Motor and drive housing sit on one side of this plate; a belt on the other joins their shafts. From the drive shaft's axis: the housing has four M3 threads on a 40 mm circle, 30° from level, and two 4 mm dowels on that circle, level; a 16.5 mm spacer turns at the centre. Round the spacer, the plate holds a loose ring in the housing, 24.5 mm inside and 27.9 mm outside, which keeps the shaft's bearing in. The motor stands 72.6 mm away and must slide 8 mm nearer and 1.5 mm further. It has a 50 by 3 mm pilot, M5 screws on a 49.5 mm square, and a 22.2 mm pulley to pass through. Two nut bars on the belt side take its screws, each kept by an M4 at 69.35 mm, ±22.5 mm high. A sheet cover, inside -26.3 to 107.3 mm long and ±29.3 mm high, takes M2.5 screws 4.5 mm off the housing, on top at -2 and 83 mm, at the far end at ±12 mm. The belt pulls about 300 N; 1,000 a year.

The motor has to slide without tilting, so its pilot runs in a recess with parallel sides, 50.1 mm wide and 3.2 mm deep. The plate is 7 mm thick, which leaves 3.8 mm behind the recess and room for M2.5 threads in the edges. Four slots 5.5 mm wide let the motor's screws travel 9.5 mm, and a 32 mm slot passes the pulley, so the motor comes off with its pulley on.

Milling from both faces suits the recess on one side and the countersinks on the other. The M3 heads lie flush under the belt drive. Two dowel holes take the belt's pull, so the screws don't have to.

The plate is 133.2 by 58.2 mm, 0.4 mm smaller than the cover's inside. The motor's square nearly fills that height: only 1.4 mm of metal remains outside the lower slots. The nut bars bridge it.

CAD program (CadQuery, mm):

```python
"""Motor plate. The origin is on the drive shaft's axis, in the face that meets the housing; x points to the motor and y down."""

import math
import cadquery as cq

X = cq.Vector(1, 0, 0)
Y = cq.Vector(0, 1, 0)
SIDES = (-1, 1)
PITCH = {2.5: 0.45, 3: 0.5, 4: 0.7, 5: 0.8}
TAP_DRILL = {2.5: 2.05, 3: 2.5, 4: 3.3, 5: 4.2}
CLEAR = {2.5: 2.9, 3: 3.4, 4: 4.5, 5: 5.5}
SINK = {3: 6.72, 4: 8.96}  # heads of ISO 10642
RUN_OUT = 2.5  # pitches of drilled hole under a blind thread
DOWEL_FIT = 0.02  # the dowels are tight in the housing and free in this plate
BEAM_L = 320
IDLER_L = 58
DRIVE_L = 55
DRIVE_X0 = IDLER_L + BEAM_L
DRIVE_X = DRIVE_X0 + DRIVE_L / 2
FACE_PCD = 40
DOWEL_D = 4
FACE_SCREWS = [(FACE_PCD / 2 * math.cos(math.radians(a)), FACE_PCD / 2 * math.sin(math.radians(a))) for a in (30, 150, 210, 330)]
FACE_DOWELS = [(s * FACE_PCD / 2, 0) for s in SIDES]
CENTRES = 72.6
CASE_L = 136
CASE_H = 61
SHEET = 1.21
PLATE_PLAY = 0.4
PLATE_T, PLATE_CORNER, PLATE_HOLE = 7, 2, 18
PLATE_L, PLATE_H = CASE_L - 2 * SHEET - PLATE_PLAY, CASE_H - 2 * SHEET - PLATE_PLAY
CASE_X = DRIVE_X0 + CASE_L / 2
COVER_SCREW_X, COVER_SCREW_Y, COVER_THREAD = 42.5, 4.5, 4.5
COVER_SCREW_Z = 12  # the second pair is in the far end, where a key reaches it with the module bolted down
COVER_SCREWS = [(cq.Vector(s * COVER_SCREW_X, CASE_H / 2), Y) for s in SIDES] + [(cq.Vector(CASE_L / 2, s * COVER_SCREW_Z), X) for s in SIDES]
SLACK, TAKE_UP = 8, 1.5  # how far the motor slides toward the drive shaft, and away from it
PILOT_SLOT_DEPTH, PULLEY_SLOT = 3.2, 32
LOBE_W = 4.5
PLATE_MIDDLE = (CASE_X - DRIVE_X + PLATE_PLAY / 2, -PLATE_PLAY / 2)
PLATE_THREADS = [(cq.Vector(CASE_X - DRIVE_X + at.x - SHEET * way.x, SHEET * way.y - at.y, COVER_SCREW_Y), cq.Vector(way.x, -way.y, 0)) for at, way in COVER_SCREWS]
SLOT_MIDDLE, SLOT_SPAN = CENTRES + (TAKE_UP - SLACK) / 2, SLACK + TAKE_UP
MOTOR_PILOT = 50
MOTOR_HOLES = 49.5
MOTOR_SCREWS = [(SLOT_MIDDLE + sx * MOTOR_HOLES / 2, sz * MOTOR_HOLES / 2) for sx in SIDES for sz in SIDES]
PILOT_SLOT = MOTOR_PILOT + 0.1
KEEPER_IN = LOBE_W / 2
KEEPERS = [(SLOT_MIDDLE, s * (MOTOR_HOLES / 2 - KEEPER_IN)) for s in SIDES]


def facing(at, way):
    """A plane whose normal points along way."""
    return cq.Plane(origin=at, xDir=Y if abs(way.x) > 0.5 else X, normal=way)


def drilled_depth(size, depth):
    return depth + RUN_OUT * PITCH[size]


def blind(place, d, depth):
    return cq.Workplane(place).circle(d / 2).extrude(-depth)


def tapped(place, size, depth):
    return blind(place, size, depth).union(blind(place, TAP_DRILL[size], drilled_depth(size, depth)))


plate = (
    cq.Workplane("XY", origin=(*PLATE_MIDDLE, 0))
    .rect(PLATE_L, PLATE_H)
    .extrude(PLATE_T)
    .edges("|Z")
    .chamfer(PLATE_CORNER)
    .copyWorkplane(cq.Workplane("XY", origin=(0, 0, PLATE_T)))
    .pushPoints([(0, 0)])
    .hole(PLATE_HOLE)
    .pushPoints(FACE_DOWELS)
    .hole(DOWEL_D + DOWEL_FIT)
    .pushPoints([(SLOT_MIDDLE, 0)])
    .slot2D(SLOT_SPAN + PULLEY_SLOT, PULLEY_SLOT)
    .cutThruAll()
    .pushPoints(MOTOR_SCREWS)
    .slot2D(SLOT_SPAN + CLEAR[5], CLEAR[5])
    .cutThruAll()
    .cut(
        cq.Workplane("XY")
        .center(SLOT_MIDDLE, 0)
        .slot2D(SLOT_SPAN + PILOT_SLOT, PILOT_SLOT)
        .extrude(PILOT_SLOT_DEPTH)
    )
    .pushPoints(FACE_SCREWS)
    .cskHole(CLEAR[3], SINK[3], 90)
    .pushPoints(KEEPERS)
    .hole(4)
)
for at, way in PLATE_THREADS:
    plate = plate.cut(tapped(facing(at, way), 2.5, COVER_THREAD))

result = plate
```
